The robot wears a rucksack, a smooth nylon shell made of two halves, and it needs a red flap over its upper rear that looks stuffed. The flap is glued on and never opens.

Take the shell's flat rear face and the floor as datums. Going forward from the rear face, the shell's top on the centre line is at 586 mm (at the face), 618 (11 mm forward), 650 (32), 686 (67), 720 (117) and 748 (177). Its half widths there are 170, 214, 243, 264, 277 and 282 mm. It is widest 520 mm above the floor, and its sections are superellipses with an exponent of about 3.

The flap may reach 120 mm behind the rear face and 230 mm to either side, and must stay below 790 mm so that a lidar sees over it. Hands will catch its front edge with up to 60 N. We make one a year.

A stuffed look means curves in every direction, and the underside has to match a curved shell. Printing in PA12 powder gives both in one piece; it is then painted.

The lid is a cushion shape with the rucksack's own surface cut out of it, so it sits down without filler. It is 376 mm wide and about 200 mm long, with 80 mm corner radii in front, and bulges 68 mm out behind the rear face. Its top stays near 730 mm.

The walls are 2.5 mm and the side towards the rucksack is open, so the powder falls out and the weight stays low.

The hollow starts 6 mm behind the front edge, which leaves a solid band to glue where hands will pull. Its straight part is 220 mm long, but a hand catches only some 80 mm of it, and at the very edge, 3 mm from the band's middle. So 60 N makes 60 / (80 × 6) + 60 × 3 / (80 × 6² / 6) = 0.5 MPa at that edge. Epoxy on sanded, bare nylon carries more than 1 MPa, so the band holds if both glue faces are kept free of paint. Glued across both halves, the lid also ties their joint.

CAD program (build123d, mm):

```python
"""Pack lid. z = 0 is the floor; y runs rearward, and the rucksack's flat rear face lies at y = 677."""

import functools
import math
from build123d import *

PRINT_WALL = 2.5  # of the printed covers
PACK_MID, PACK_BELLY = 520, 250  # height of the widest line, and where the round would close below
PACK_ROWS = [(298, 242, 728, 3.2), (302, 260, 743, 3.2), (312, 273, 755, 3.2), (330, 281, 764, 3.2), (365, 283, 768, 3.2), (430, 283, 764, 3),
             (500, 282, 748, 2.9), (560, 277, 720, 2.9), (610, 264, 686, 2.9), (645, 243, 650, 3), (666, 214, 618, 3), (677, 170, 586, 3)]
LID_MID, LID_BELLY = 595, 500
LID_ROWS = [(455, 110, 680, 3.5), (475, 160, 712, 3.5), (520, 184, 728, 4), (580, 188, 724, 4), (640, 188, 706, 4), (700, 186, 676, 4), (732, 172, 648, 3.5), (745, 130, 626, 3.5)]
LID_FRONT, LID_WIDE, LID_CORNER = 546, 380, 80  # seen from above; its front edge ends on a land of 1.5
LID_LIP = 6  # glue face behind that edge
FAR = 1000


def sin(degrees):
    return math.sin(math.radians(degrees))


def cos(degrees):
    return math.cos(math.radians(degrees))


def soft_body(rows, mid, belly, inset=0):
    """A cushion along y through rows of (y, half width, top, fullness); with inset, the room inside it."""
    wires, last, sag = [], len(rows) - 1, (mid - belly) / max(row[1] for row in rows)
    for k, (y, half, top, full) in enumerate(rows):
        before, after = rows[max(k - 1, 0)], rows[min(k + 1, last)]
        widens, rises = [(after[i] - before[i]) / (after[0] - before[0]) for i in (1, 2)]
        low = mid - sag * half + inset * math.hypot(1, sag * widens)
        half, top = half - inset * math.hypot(1, widens), top - inset * math.hypot(1, rises)
        points = []
        for turn in range(-90, 270, 10):
            c, s = cos(turn), sin(turn)
            high = top - mid if s > 0 else mid - low
            reach = (abs(c) ** full + abs(s) ** full) ** (-1 / full)
            points.append(Vector(half * c * reach, y, mid + high * s * reach))
        wires.append(Wire([Edge.make_spline(points, periodic=True, parameters=list(range(len(points) + 1)))]))
    return Solid.make_loft(wires)


@functools.cache
def pack_body(inset=0):
    return soft_body(PACK_ROWS, PACK_MID, PACK_BELLY, inset)


def lid_plan(front):
    with BuildSketch() as flat:
        with Locations((0, front)):
            RectangleRounded(LID_WIDE, FAR, LID_CORNER, align=(Align.CENTER, Align.MIN))
    return flat.sketch


with BuildPart() as room:
    add(soft_body(LID_ROWS, LID_MID, LID_BELLY, PRINT_WALL))
    split(bisect_by=Plane.XZ.offset(PRINT_WALL - LID_ROWS[-1][0]))
    extrude(lid_plan(LID_FRONT + LID_LIP), amount=FAR, mode=Mode.INTERSECT)
with BuildPart() as lid:
    add(soft_body(LID_ROWS, LID_MID, LID_BELLY))
    add(room.part, mode=Mode.SUBTRACT)
    add(pack_body(), mode=Mode.SUBTRACT)
    extrude(lid_plan(LID_FRONT), amount=FAR, mode=Mode.INTERSECT)

result = lid.part
```
